- Task: carry the free end of a bevel pinion in an exoskeleton's joint drive, so that the gearhead behind it takes no side load.
- Datum: pinion axis, and the front face of the motor bracket. Distances run forward from that face.
- Bracket: 4 mm dowels at (±19.5, 1); two M4 screws at (±12.4, 12.4) pass through this part into the motor.
- Pinion: teeth from 5 to 17 mm, 13.3 mm tip radius, open below to its mating gear.
- Nose bearing: 12 mm outside, 10 mm long, from 18 to 28 mm.
- A sheet-metal sensor arm seats at 28 mm under the same two screws.
- Mating gear, turning below about an upright axis 50 mm forward: flat face 11 mm under the pinion axis; around it, from 33 mm radius outward, teeth rise to 7.7 mm under the pinion axis.
- Bearing load: 2.1 kN at peak.
- Room above the axis: 23 mm.
- Quantity: 240 a year, greased and covered.

The nose bearing sits beyond the teeth, so the support has to reach over the pinion. I make it an arch with a solid front wall, 28 mm long in all.

The arch is a 28 mm wide slot, open downward, which clears the 13.3 mm tip radius by 0.7 mm. The front wall is 10 mm thick, the full length of the bearing, and bored 11.97 mm for a press fit. At 2.1 kN the 12 × 10 mm seat sees 18 MPa, light work for 6061-T6.

The wall's underside drops to 8.5 mm below the axis in the middle, 2.5 mm above the gear's flat face. Towards the sides it slopes up to 4 mm, because the gear's teeth pass there.

Two 4.03 mm holes slide over the dowels and line this bearing up with the one in the bracket. The two long motor screws then clamp sensor arm, hood and bracket together. All cuts run along the pinion's axis, so it is milled from a block.

CAD program (CadQuery, mm):

```python
"""ReWalk pinion hood. Reaches over the pinion and carries its nose, so that the gearhead takes no side load.

z is the pinion's axis and y points up, away from the mating gear. z = 0 is the gearhead's face, 16 mm behind the bracket's front face; forward is -z.
"""

import cadquery as cq

CLEARANCE = {3: 3.4, 4: 4.5, 5: 5.5, 6: 6.6}  # ISO 273 medium
DOWEL_GRIP = 0.03  # the hood's dowel holes are reamed so much over size, to slide over the pins
MOTOR_PCD = 35
BRACKET_T = 16
NOSE_OD = 12
NOSE_W = 10
HOOD_END = 44
HOOD_DOWELS = [(-19.5, 1), (19.5, 1)]
NOSE_SEAT = NOSE_OD - 0.03
CENTRE = [(0, 0)]


def both_sides(*corners):
    """The corners, then their mirror image in x."""
    return [*corners, *[(-x, y) for x, y in reversed(corners)]]


nose = (
    cq.Workplane("XY", origin=(0, 0, -HOOD_END))
    .polyline(both_sides((4, -8.5), (16, -4), (16, 0)))
    .close()
    .extrude(NOSE_W)
    .edges("|Z")
    .edges("<Y")
    .fillet(5)
)

hood = (
    cq.Workplane("XY", origin=(0, 0, -BRACKET_T))
    .polyline(both_sides((24.5, -4), (24.5, 4), (18, 19)))
    .close()
    .extrude(BRACKET_T - HOOD_END)
    .edges("|Z")
    .edges(">>Y[1]")
    .fillet(8)
    .edges("|Z")
    .edges("<Y")
    .fillet(1)
    .edges("|Z")
    .edges(">Y")
    .fillet(5)
    .union(nose)
    .pushPoints([(0, -10)])
    .slot2D(20 + 28, 28, 90)
    .cutBlind(NOSE_W - HOOD_END + BRACKET_T)
    .pushPoints(CENTRE)
    .hole(NOSE_SEAT)
    .polarArray(MOTOR_PCD / 2, 45, 90, 2)
    .hole(CLEARANCE[4])
    .pushPoints(HOOD_DOWELS)
    .hole(4 + DOWEL_GRIP)
)

result = hood
```
